At each end of a vehicle track, hydraulic dampers catch a runaway, and this upright piece holds one of them against a push of 12 kN. The damper's 60 mm body passes through it with its axis 85 mm above a 160 mm wide base plate; its 92 mm square flange lies on the side facing the vehicle and takes four M10 bolts on a 70 mm square. Behind it, two 15 mm ribs rise from the base, centred 62 mm either side of the axis and 125 mm high; the place is dry and indoors, and 240 pieces are needed a year.

The push presses the flange against the plate, so the bolts only locate the damper and the plate does the work. A flat piece of 15 mm S235, laser-cut and welded to base and ribs, is enough.

It is as wide as the base, 160 mm, and 140 mm high, which backs the whole flange up to 131 mm. The 62 mm hole leaves 1 mm round the body. The four M10 holes are tapped in the plate, so no nuts have to be held between the ribs.

The weakest section runs through the big hole, where 78 mm of height remains. If the flange bore only along its bolt lines, 27 mm from the ribs' centres, 6 kN on each side would give 162 N m and about 55 MPa. The two top corners are rounded to 10 mm.

CAD program (build123d, mm):

```python
"""Stop face. The damper passes through it and bears on it by its flange."""

from build123d import *

SIDES = (-1, 1)
RAIL_TOP = 150
BUFFER_Z = 250
STOP_T = 15
STOP_W = 160
STOP_H = 140
DAMPER_D = 60
DAMPER_PITCH = 70
DAMPER_Z = BUFFER_Z - RAIL_TOP - STOP_T


def across(y):
    """The plane at y, with x and z as its axes; it faces -y."""
    return Plane.XZ.offset(-y)


def square(a, b=None):
    """The corners of an a x b pattern about the origin."""
    return [(i * a / 2, k * (b or a) / 2) for i in SIDES for k in SIDES]


def circles(plane, d, *points):
    with BuildSketch(plane) as sketch:
        with Locations(*(points or [(0, 0)])):
            Circle(d / 2)
    return sketch.sketch


def outline(plane, *corners):
    """A closed outline; a third number rounds that corner."""
    if sum(a[0] * b[1] - a[1] * b[0] for a, b in zip(corners, corners[1:] + corners[:1])) < 0:
        corners = corners[::-1]
    with BuildSketch(plane) as sketch:
        Polygon(*[c[:2] for c in corners], align=None)
        for x, y, r in [c for c in corners if len(c) > 2]:
            fillet(sketch.vertices().sort_by_distance((x, y, 0))[0], r)
    return sketch.sketch


def both_sides(*half):
    """The corners of an outline that is symmetric about its upright axis."""
    return (*half, *[(-c[0], *c[1:]) for c in half[::-1]])


CUT = Mode.SUBTRACT

with BuildPart() as face:
    extrude(outline(across(STOP_T), *both_sides((STOP_W / 2, 0), (STOP_W / 2, STOP_H, 10))), STOP_T)
    extrude(circles(across(STOP_T), DAMPER_D + 2, (0, DAMPER_Z)), STOP_T, mode=CUT)
    extrude(circles(across(STOP_T), 10, *[(x, DAMPER_Z + z) for x, z in square(DAMPER_PITCH)]), STOP_T, mode=CUT)

result = face.part
```
